- The lower jaw of a strain relief, where a tethered rover's supply leads enter its body.
- Four leads, 2.8 in diameter, lie side by side at a pitch of 3.6. Their centres are 15 above the body's bottom plate.
- An upper jaw with matching half-round grooves of 1.3 radius closes on them.
- Datum: middle of the four leads. The plate and the upper jaw have M3 clearance holes 10 to either side.
- Load: the rover can pull on its tether with 54 N, when its three wheels stall. None of it may reach the plugs inside.
- Room: a side panel's inner face is 8.6 outward, and its ribs leave 50 free across.
- Indoors, dry. Five a year.

The rover can drag its tether with 54 N, 13.5 N for each lead if they share it evenly. The post must grip the insulation and not tip over.

It is a printed PETG block, 8 × 28 mm in plan and 15 mm high, which puts the parting face level with the leads' centres. Four half-round grooves of 1.3 mm radius lie in that face. With the upper jaw they close to 2.6 mm on a lead of 2.8 mm, so each is squeezed by 0.2 mm when the jaws meet. That grip is to be tested with the real insulation.

Two 3.4 mm holes run right through, so one pair of bolts clamps jaws and plate together. At the foot, 54 N × 15 mm on the section beside the holes gives about 3.6 MPa, which a print bears even across its layers.

It prints with its grooves up, so they need no support.

The part in FreeCAD (millimetres):

```python
"""Lead clamp post, the lower jaw of the supply leads' clamp; z = 0 is the face with the grooves."""

import FreeCAD as App
import Part
from FreeCAD import Vector

M3_FREE = 3.4
BODY_GAP = 40
PANEL_SLOT_Z = -5
CLAMP = (8, 28)
CLAMP_BOLT_Y = 10
SUPPLY_D = 2.8
SUPPLY_PITCH = 3.6
SUPPLY_GRIP = 0.2
CLAMP_POST = BODY_GAP / 2 + PANEL_SLOT_Z
PLUGS = [((-241, 6, 47), 15), ((-248, -10, 37), 40)]
high = CLAMP_POST

clamp = Part.makeBox(CLAMP[0], CLAMP[1], high, Vector(-CLAMP[0] / 2, -CLAMP[1] / 2, -high))
clamp = clamp.makeFillet(2, [e for e in clamp.Edges if e.BoundBox.ZLength > high / 2])

cuts = []
for y in (-CLAMP_BOLT_Y, CLAMP_BOLT_Y):
    cuts.append(Part.makeCylinder(M3_FREE / 2, high + 2, Vector(0, y, -high - 1)))

leads = 2 * len(PLUGS)
for i in range(leads):
    y = (i - (leads - 1) / 2) * SUPPLY_PITCH
    cuts.append(Part.makeCylinder((SUPPLY_D - SUPPLY_GRIP) / 2, 2 * CLAMP[0],
                                  Vector(-CLAMP[0], y, 0), Vector(1, 0, 0)))

result = clamp.cut(cuts).removeSplitter()
Part.show(result)
```
